The inner part of our left wing has skins of 0.95 mm ASA, which ripple unless something holds them apart. Design a core to fill it, from 30 to 196 mm outside the wing root, ending on a plywood rib. At the root the section runs from y = 410 to 698, measured aft from the aircraft's nose, and is 36 mm thick.

These run through it lengthwise: the 16 mm spar, at y = 510 inboard and 529 outboard; a 20 mm tube at y = 483; a 12 mm tube at y = 602; two bundles of leads that each need 13 mm; and one thin servo lead. The leads start from a connector at y = 554. One bundle crosses under the spar to its front side, between 138 and 172 mm from the root. Above the wing's chord plane, the spar's centre lies at 6 mm, and both tubes' centres at 4 mm inboard and 8 mm outboard. Spar and leads lie on the lower skin before the core; the tubes are pushed in later.

At 4 g the upper skin is compressed to about 8 MPa. The wing stands in the sun at up to 45 °C. Every gram counts. 200 a year.

Solid foam would hold the skins but weigh more than it needs to. I use a lattice of rigid foam, foamed in a shut mould: spanwise webs about 5 mm thick, with two cross ties at 30 and 115 mm. At the outer end the webs butt on the plywood rib.

Webs stand on both sides of the spar and of each tube. Three more divide the wide gaps. The widest cell is then about 33 mm, where the skin buckles near 5 × 2,200 × (0.95/33)² = 9 MPa. That is little above the 8 MPa, and heat from the sun takes some of it, so a load test should watch this place.

Grooves for spar, tubes and leads are open downward, which lets the core drop over the spar and the leads. The cells widen upward by 1° a side, so the mould's upper half draws out. The grooves' walls are up to 18 mm deep and would grip the lower half if they were parallel, so they widen downward by 1° a side, which is 0.3 mm at the deepest. A gap at the inner end clears the connector's leads. The lower half forms it too, and its walls, about 20 mm deep, have the same slope.

The part in CadQuery (millimetres):

```python
"""Left root core."""

import math
import cadquery as cq

SIDES = (1, -1)  # upper, lower
FAR = 1500
WING_WALL = 0.95
BOND = 0.2  # glue line between a skin and what is bonded into it
WING = ((0, 410, 698, 36, 7, 0.4), (320, 441, 703, 32, 6.4, 0.4), (585, 476, 713, 28, 5.6, 0.4), (765, 505, 723, 25, 5, 0.4),
        (885, 537, 731, 22, 4.4, 0.4), (985, 573, 739, 18, 3.4, 0.4), (1050, 602, 745, 15, 2.6, 0.4),
        (1095, 636, 751, 12, 1.6, 0.4), (1122, 678, 755, 8, 0.7, 0.4), (1134, 735, 758, 4, 0, 0.4))
ROOT_X, WING_Z, DROOP = 115, 206, 1.5
JOINERS = [(483, 18), (602, 10)]
JOINER_Z = WING_Z + 3
SPAR_ROOT, SPAR_TIP = cq.Vector(1, 507, 6.4), cq.Vector(980, 616, 3.4)
SPAR_D = 16
SLEEVE_RIB_X = 196
CORE_WEB = 5
CORE_NOSE = 9
CORE_TRAIL = 27
CORE_DRAFT = 1
CORE_DEEPEST = 14
ROOT_TIES, ROOT_WEBS = (30, 115), [(446, 0.04), (555, 0.055), (640, 0)]  # ties by x; webs by y at the root and sweep
LEADS_GATE = ((20, 42), (534, 574), (-30, 11))  # for the leads from the root's connector


def row(rows, x):
    """The row at x, on curves that pass through the given rows and never overshoot them."""
    k = max(min(sum(r[0] <= x for r in rows), len(rows) - 1) - 1, 0)
    rate = lambda i: [(b - a) / (rows[i + 1][0] - rows[i][0]) for a, b in zip(rows[i], rows[i + 1])]
    lean = lambda i: rate(0) if i == 0 else rate(i - 1) if i == len(rows) - 1 else [2 * p * q / (p + q) if p * q > 0 else 0 for p, q in zip(rate(i - 1), rate(i))]
    h = rows[k + 1][0] - rows[k][0]
    t = (x - rows[k][0]) / h
    return [(1 + 2 * t) * (1 - t) ** 2 * a + t * (1 - t) ** 2 * h * p + t * t * (3 - 2 * t) * b + t * t * (t - 1) * h * q
            for a, b, p, q in zip(rows[k], rows[k + 1], lean(k), lean(k + 1))]


def stations(rows, start, end, count):
    """Places for a loft's sections: count to each pair of rows, the same for every length that is cut from them."""
    spots = [(p[0] + (q[0] - p[0]) * k / count, 0.4 * (q[0] - p[0]) / count) for p, q in zip(rows, rows[1:]) for k in range(count)]
    inner = [y for y, room in spots if start + room < y < end - room]
    return [start, *(inner if len(inner) > 1 else [start + (end - start) * k / 3 for k in (1, 2)]), end]


def ball(rows, x, radius):
    """Slices of a ball that rolls under the skin at station x, each with the row that it lies in."""
    return [(row(rows, x + radius * math.sin(a)), radius * math.cos(a)) for a in (k * math.pi / 16 for k in range(-8, 9))]


def foil_height(rows, x, y, side, inset):
    """How far the upper (1) or lower (-1) surface lies from the chord plane, inset under the skin: a NACA four-digit thickness on a camber line of its own."""
    def outside(at, _, lead, trail, thick, camber, edge):
        u = max((at - lead) / (trail - lead), 0)
        return thick * (1.4845 * u ** 0.5 - 0.63 * u - 1.758 * u ** 2 + 1.4215 * u ** 3 - 0.518 * u ** 4) + side * camber * 4 * u * (1 - u) * (1.3 - 0.6 * u) + edge * u

    return min(outside(y - r * math.sin(a), *section) - r * math.cos(a) for section, r in ball(rows, x, inset) for a in (k * math.pi / 32 for k in range(-6, 17)))


def foil_span(rows, x, inset, least):
    """The section's front and rear end, inset under the skin; it ends where it is as thick as least."""
    trail = row(rows, x)[2] - inset
    lead = max(section[1] + r for section, r in ball(rows, x, inset))
    low = (lead + trail) / 2
    for _ in range(20):
        y = (low + trail) / 2
        low, trail = (y, trail) if foil_height(rows, x, y, 1, inset) + foil_height(rows, x, y, -1, inset) > least else (low, y)
    return lead, trail


def foil_curve(rows, x, side, inset, lead, trail):
    spots = [lead + (trail - lead) * (k / 12) ** 2 for k in range(1, 13)]
    points = [cq.Vector(x, lead, 0)] + [cq.Vector(x, y, side * foil_height(rows, x, y, side, inset)) for y in spots]
    return cq.Edge.makeSpline(points, parameters=list(range(13)))


def foil_section(rows, x, inset):
    lead, trail = foil_span(rows, x, inset, 0.6)
    upper, lower = (foil_curve(rows, x, s, inset, lead, trail) for s in SIDES)
    a, b = upper.endPoint(), lower.endPoint()
    tail = cq.Edge.makeThreePointArc(a, (a + b) * 0.5 + cq.Vector(0, 0.3 * (a.z - b.z), 0), b)
    return cq.Wire.assembleEdges([upper, tail, lower])


def foil(rows, start, end, inset):
    """A wing from station start to end."""
    return cq.Workplane(obj=cq.Solid.makeLoft([foil_section(rows, x, inset) for x in stations(rows, start, end, 5)]))


WING_AT = cq.Location(cq.Vector(ROOT_X + 0.6, 0, WING_Z), cq.Vector(0, 1, 0), DROOP)
IN_WING = WING_AT.inverse
ROOT_CORE = (ROOT_TIES[0], SLEEVE_RIB_X - BOND)
FRONT_WAY = [cq.Vector(*p) for p in ((90, 543.5, -5.3), (138, 543.5, -5.3), (172, 507, -5.3))]
REAR_WAY = [cq.Vector(*p) for p in ((40, 566.5, 5), (110, 575, 3), (190, 575, 3))]
SERVO_WAY = [cq.Vector(*p) for p in ((36, 551, 6), (150, 551, 6))]


def spar_point(x):
    return SPAR_ROOT + (SPAR_TIP - SPAR_ROOT) * ((x - SPAR_ROOT.x) / (SPAR_TIP.x - SPAR_ROOT.x))


def sleeve_point(x, y):
    return cq.Vector(*(IN_WING * cq.Location(cq.Vector(ROOT_X + x, y, JOINER_Z))).toTuple()[0])


def core_trail(x):
    """Where a core ends: where the wing grows too thin for it."""
    return row(WING, x)[2] - CORE_TRAIL


def flanks(y, gap, web):
    """The two webs that have such a gap between them."""
    return [y - (gap + web) / 2, y + (gap + web) / 2]


def cells(bays, webs, web, nose):
    """The hollows, in plan, between the spanwise webs of each bay. webs gives their y at any x."""
    sketch = cq.Sketch()
    for start, end in bays:
        spots = [start + (end - start) * k / 16 for k in range(17)]
        edges = [(x, row(WING, x)[1] + nose, [0, *sorted(webs(x)), FAR], core_trail(x) - web) for x in spots]
        for k in range(len(edges[0][2]) - 1):
            lane = [(x, max(ys[k] + web / 2, lead), min(ys[k + 1] - web / 2, trail)) for x, lead, ys, trail in edges]
            lane = [(x, front, rear) for x, front, rear in lane if rear - front > 6.5]
            if len(lane) > 2:
                (x0, front0, rear0), (x1, front1, rear1) = lane[0], lane[-1]
                sketch = sketch.polygon([(x0, front0), (x1, front1), (x1, rear1), (x0, rear0), (x0, front0)])
    return sketch.vertices().fillet(web / 2).reset()


def core_blank(start, end):
    """What fills the wing from start to end, back to the core's rear edge."""
    plan = (
        cq.Workplane("XY")
        .polyline([(start - 1, 0), (end + 1, 0), (end + 1, core_trail(end + 1)), (start - 1, core_trail(start - 1))])
        .close()
        .extrude(30, both=True)
    )
    return foil(WING, start, end, WING_WALL + BOND).intersect(plan)


def groove(start, end, d):
    """Room for a tube or for leads, open downward so that a core is laid over them. The mould's lower half forms it, so it widens downward."""
    r, depth = d / 2, 30
    foot = r + depth * math.tan(math.radians(CORE_DRAFT))
    along = end - start
    return (
        cq.Workplane(cq.Plane(origin=start, xDir=cq.Vector(0, 0, 1).cross(along), normal=along))
        .moveTo(r, 0)
        .threePointArc((0, r), (-r, 0))
        .lineTo(-foot, -depth)
        .lineTo(foot, -depth)
        .close()
        .extrude(along.Length)
    )


def lead_grooves(corners, d):
    return [groove(a - (b - a).normalized() * 2, b + (b - a).normalized() * 2, d + 0.2 * k) for k, (a, b) in enumerate(zip(corners, corners[1:]))]


def leads_gate():
    """The gap for the connector's leads. The mould's lower half forms it too, so it narrows upward to its size in LEADS_GATE."""
    (x0, x1), (y0, y1), (z0, z1) = LEADS_GATE
    grown = (z1 - z0) * math.tan(math.radians(CORE_DRAFT))
    return (
        cq.Workplane("XY", origin=((x0 + x1) / 2, (y0 + y1) / 2, z0))
        .rect(x1 - x0 + 2 * grown, y1 - y0 + 2 * grown)
        .extrude(z1 - z0, taper=CORE_DRAFT)
    )


def root_grooves():
    return [groove(spar_point(10), spar_point(SLEEVE_RIB_X + 5), SPAR_D + 2 * BOND), *[groove(sleeve_point(10, y), sleeve_point(SLEEVE_RIB_X + 5, y), d + 2.8) for y, d in JOINERS],
            leads_gate(), *lead_grooves(FRONT_WAY, 13), *lead_grooves(REAR_WAY, 13), *lead_grooves(SERVO_WAY, 4)]


def core_hollows(ties, webs):
    """The cells between the webs. The mould's upper half forms them, so they widen upward."""
    bays = [(a + CORE_WEB + 0.2, b - 0.2) for a, b in zip(ties, ties[1:])]
    return (
        cq.Workplane("XY", origin=(0, 0, -CORE_DEEPEST))
        .placeSketch(cells(bays, webs, CORE_WEB + 0.4, CORE_NOSE))
        .extrude(3 * CORE_DEEPEST, taper=-CORE_DRAFT)
    )


def wing_core(start, end, hollows, grooves):
    """A lattice of rigid foam, bonded to both skins and the spar."""
    part = (
        cq.Workplane("XY")
        .box(end - start + 2, 2 * FAR, 3 * CORE_DEEPEST - 2, centered=(False, True, False))
        .translate((start - 1, 0, 1 - CORE_DEEPEST))
        .cut(hollows)
    )
    for tool in grooves:
        part = part.cut(tool)
    return part.intersect(core_blank(start, end))


def root_hollows():
    def webs(x):
        return [*[y + sweep * x for y, sweep in ROOT_WEBS], *flanks(spar_point(x).y, SPAR_D - 2, CORE_WEB), *[v for y, d in JOINERS for v in flanks(y, d + 0.5, CORE_WEB)]]

    return core_hollows((*ROOT_TIES, SLEEVE_RIB_X + 4), webs)


def make_left_root_core():
    return wing_core(*ROOT_CORE, root_hollows(), root_grooves())


result = make_left_root_core()
```
